Join a gear motor to the drive shaft of a robot's leg unit. The motor's shaft is 5.4 mm across with flats 3.7 mm apart; it stands 9 mm out of the gearbox face, past a collar 0.8 mm high. The drive shaft is a 4 mm hexagon with 45 degree ends, in line with it, and starts 9.2 mm from that face.

Both turn inside a fixed sleeve with an 8.6 mm bore, and the leg unit's spigot closes the sleeve 15.5 mm from the face. The assembler pushes the leg unit on blind, with the hexagon at any angle. The joint runs at 87 rpm in both directions and must carry 0.265 N m when a leg is held. 20,000 a year.

A blind joint has to find its own angle. The hexagon socket therefore opens into a six-sided funnel, 1.2 mm deep and 4.8 mm across its flats at the mouth. The shaft's corners measure 4.6 mm, so they enter at any angle, and the funnel turns them into line unless they point within some 11° of the middles of its flats (at a friction of 0.2). There, over a third of all angles, push alone wedges them, and the assembler must turn the leg unit's crank a little by hand while pushing.

Acetal suits a part that may rub in its sleeve, and moulding forms both sockets with one pin from each end. The outside tapers from 8.2 to 7.9 mm, which leaves at least 0.2 mm all round.

The length is 14 mm. The motor's shaft bottoms 7.8 mm deep; the hexagon has over 4 mm of full contact. At stall each of its six flats carries about 57 N, a mean pressure of some 12 MPa. Both sockets are 0.05 mm tight, so the joint has no rattle when the motor reverses.

The part in CadQuery (millimetres):

```python
"""Coupling."""

import math
import cadquery as cq

PLAY, TIGHT = 0.2, 0.05  # all round in the sleeve, and across each push fit
LEAD_IN = 0.4  # at the mouth of the motor shaft's socket
LUG_BORE = 8.6
MOTOR_Y = 20
MOTOR_T = 18.8
MOTOR_SHAFT_D, MOTOR_FLATS, MOTOR_SHAFT_L = 5.4, 3.7, 9
SHAFT_AF = 4
COUPLING_Y, COUPLING_END, FUNNEL_L, FUNNEL_ANGLE = 40, 54, 1.2, 20
COUPLING_STEP = MOTOR_Y + MOTOR_T + MOTOR_SHAFT_L - COUPLING_Y  # where the motor's shaft bottoms


def make_coupling():
    """Joins the gear motor's flatted shaft to the hexagon drive shaft.

    z = 0 is the end toward the motor, 1.2 mm from the gearbox face; z runs toward the leg unit.
    """
    length = COUPLING_END - COUPLING_Y
    radius = LUG_BORE / 2 - PLAY
    coupling = (
        cq.Workplane("XZ")
        .polyline([(0, 0), (radius, 0), (radius - 0.15, length), (0, length)])
        .close()
        .revolve()
    )

    # TT gear motor shaft: 5.4 with flats 3.7 apart
    flats = cq.Workplane("XY").rect(MOTOR_FLATS - TIGHT, MOTOR_SHAFT_D).extrude(COUPLING_STEP)
    motor_shaft = cq.Workplane("XY").circle((MOTOR_SHAFT_D - TIGHT) / 2).extrude(COUPLING_STEP).intersect(flats)
    mouth = cq.selectors.BoxSelector(
        (-MOTOR_SHAFT_D / 2, -MOTOR_SHAFT_D / 2, -1), (MOTOR_SHAFT_D / 2, MOTOR_SHAFT_D / 2, 1), boundingbox=True
    )
    coupling = coupling.cut(motor_shaft).faces("<Z").edges(mouth).chamfer(LEAD_IN)

    across = SHAFT_AF - TIGHT
    funnel_across = across + 2 * FUNNEL_L * math.tan(math.radians(FUNNEL_ANGLE))
    flat_to_corner = 1 / math.cos(math.radians(30))
    socket = (
        cq.Workplane("XY", origin=(0, 0, COUPLING_STEP))
        .polygon(6, across * flat_to_corner)
        .extrude(length - FUNNEL_L - COUPLING_STEP)
    )
    # The six-sided funnel takes the shaft's corners at any angle, and turns the shaft, with the free legs, into line,
    # unless the corners point near the middles of its flats: then the crank needs a small turn by hand.
    funnel = (
        cq.Workplane("XY", origin=(0, 0, length - FUNNEL_L))
        .polygon(6, across * flat_to_corner)
        .workplane(offset=FUNNEL_L)
        .polygon(6, funnel_across * flat_to_corner)
        .loft(ruled=True)
    )
    return coupling.cut(socket).cut(funnel)


result = make_coupling()
```
